A cable bundle climbs the outside of a robot's right shoulder, held by a steel clamp that stands 16 mm out of the cast face, and it needs a cover against coolant to IP67. The face is a 65 mm radius round the shoulder axis, running down and back to a level foot 132 mm below, which ends 138 mm behind the axis. M4 threads lie on a 58.5 mm radius at 50, 122 and 182 degrees (from the rear, upward), and at 25 mm ahead and 84 below, 1 ahead and 125 below, 130 behind and 125 below, and 103 behind and 58.5 below; a 1 mm gasket pressed to 0.8 lies between, and 1,500 covers are made a year.

The clamp sets the height. A cover 19 mm high with a 3 mm skin leaves 16 mm inside, and the pressed gasket adds 0.8, so the clamp has 0.8 mm of air.

The outline follows the shoulder's edge, about 203 x 197 mm. With that curved plan and a hollow underside it suits a gravity die casting in A356. Steep sides, a bevel and a flat top give every face draft in one direction, and only the rim is milled.

The seven screws stand on 6 mm seats in pockets 9.2 mm wide, enough for a 7 mm head. Each pocket lies near the edge and opens toward it.

The weak spot is the foot, where two screws are 131 mm apart. The rim between them has to press the gasket by its own stiffness, so the leak test should start there.

The model, in CadQuery:

```python
"""Shoulder cover. z = 0 is the milled rim, and z runs out of the shoulder; x runs to the rear and y down, with the shoulder axis at x = -75, y = -330."""

import math
import cadquery as cq

SHOULDER_Y, SHOULDER_Z = -75, 330
SKIN = 3
STOCK = 1.5
DRAFT = math.tan(math.radians(1.5))
CLEAR = {3: 3.4, 4: 4.5, 5: 5.5, 6: 6.6, 10: 11}
O = "centre"  # in an outline: (u, v, r) is a rounded corner, (u, v, r, O) a circle that the outline is drawn round
TURRET_Z = 197
SHOULDER_R = 66
CHEEK_X = 78
RIGHT_X = -108
SHOULDER_COVER_H = 19
SHOULDER_SCREWS = [(SHOULDER_Y + 58.5 * math.cos(math.radians(a)), SHOULDER_Z + 58.5 * math.sin(math.radians(a))) for a in (50, 122, 182)] + [(-100, 246), (-76, 205), (55, 205), (28, 271.5)]
COVER_SEAT = 6


def rounds(points, grow=0, least=1.5):
    """The arcs of a convex counter-clockwise outline, moved out by grow: centre, radius, and the normals before and after."""
    centres, sizes = [cq.Vector(p[0], p[1]) for p in points], [p[2] if len(p) > 3 else 0 for p in points]
    sides = []
    for k, (a, r) in enumerate(zip(centres, sizes)):
        run = centres[(k + 1) % len(points)] - a
        lean, way = (r - sizes[(k + 1) % len(points)]) / run.Length, run.normalized()
        normal = way * lean + cq.Vector(way.y, -way.x) * math.sqrt(1 - lean * lean)
        sides.append((normal, normal.dot(a) + r + grow))
    arcs = []
    for k, p in enumerate(points):
        (m, a), (n, b) = sides[k - 1], sides[k]
        if len(p) > 3:
            arcs.append((centres[k], p[2] + grow, m, n))
            continue
        turn = m.cross(n).z
        r = max(p[2] + grow, least)
        centre = cq.Vector(((a - r) * n.y - (b - r) * m.y) / turn, ((b - r) * m.x - (a - r) * n.x) / turn)
        arcs.append((centre, r, m, n))
    return arcs


def outline(points, grow=0, least=1.5):
    """A wire of straights and tangent arcs."""
    arcs, edges = rounds(points, grow, least), []
    for (c, r, m, n), (c2, r2, _, _) in zip(arcs, arcs[1:] + arcs[:1]):
        edges.append(cq.Edge.makeTangentArc(c + m * r, cq.Vector(-m.y, m.x), c + n * r))
        edges.append(cq.Edge.makeLine(c + n * r, c2 + n * r2))
    return cq.Wire.assembleEdges(edges)


def drafted(points, *levels, least=1.5):
    """A solid through one outline at several (height, grow): walls with draft."""
    return cq.Solid.makeLoft([outline(points, grow, least).moved(cq.Location(cq.Vector(0, 0, h))) for h, grow in levels], True)


def flipped(places):
    return [(u, -v) for u, v in places]


def mirrored(points):
    """An outline as seen from its other side."""
    return [(p[0], -p[1], *p[2:]) for p in reversed(points)]


def notch(points, place, r):
    """Plan of a screw's pocket, open toward the nearest edge."""
    at, ways = cq.Vector(*place), []
    for c, size, m, n in rounds(points):
        ways.append((n.dot(c - at) + size, n))
        out = at - c
        if m.cross(out).z > 0 and out.cross(n).z > 0:
            ways.append((size - out.Length, out.normalized()))
    way = min(ways, key=lambda w: w[0])[1] * 14
    return [(*place, r, O), (at.x + way.x, at.y + way.y, r, O)]


def shelled(outer, inner, points, screws, seat, high, pocket):
    """A cover as cast, and the room under it: pockets for the screws outside, bosses under them inside."""
    outside, room = outer, inner
    for p in screws:
        outside = outside.cut(cq.Workplane(obj=drafted(notch(points, p, pocket), (seat, 0), (high + 2, high * DRAFT * 1.5))))
        room = room.cut(cq.Workplane(obj=drafted(notch(points, p, pocket + SKIN - 0.4), (-STOCK - 3, 0), (high + 2, high * DRAFT * 2))))
    return outside, room


def faceted(points, high, bevel, rise, wall=0):
    """Steep sides, a bevel and a flat top, with rounded creases."""
    knee, low = high - rise - wall * 0.7, -STOCK - (2 if wall else 0)
    solid = drafted(points, (low, -wall - low * 0.08), (knee, -wall - knee * 0.08), (high - wall, -wall * 0.7 - knee * 0.08 - bevel), least=6)
    creases = [e for e in solid.Edges() if min(abs(e.Center().z - z) for z in (knee, high - wall)) < 1e-3]
    return cq.Workplane(obj=solid.fillet(5 - wall, creases))


def faceted_cover(points, screws, high, bevel, rise, seat=COVER_SEAT, pocket=4.6):
    return shelled(faceted(points, high, bevel, rise), faceted(points, high, bevel, rise, SKIN), points, screws, seat, high, pocket)


def shoulder_outline():
    """The right cheek's edge, as its draft leaves it at the cover face."""
    inset = (-RIGHT_X - CHEEK_X) * DRAFT
    return [(-84 + inset, TURRET_Z + inset, 9), (64 - inset, TURRET_Z + inset, 9), (64 - inset, 226 - inset / 3, 14), (SHOULDER_Y, SHOULDER_Z, SHOULDER_R - inset, O)]


screws = flipped(SHOULDER_SCREWS)
casting, room = faceted_cover(mirrored(shoulder_outline()), screws, SHOULDER_COVER_H, 8, 7)
thread = 4

above_rim = cq.Workplane("XY", origin=(-40, -300, 0)).box(260, 260, 40, centered=(True, True, False))
holes = cq.Workplane("XY", origin=(0, 0, -2)).pushPoints(screws).circle(CLEAR[thread] / 2).extrude(14)

result = casting.cut(room).intersect(above_rim).cut(holes)
```
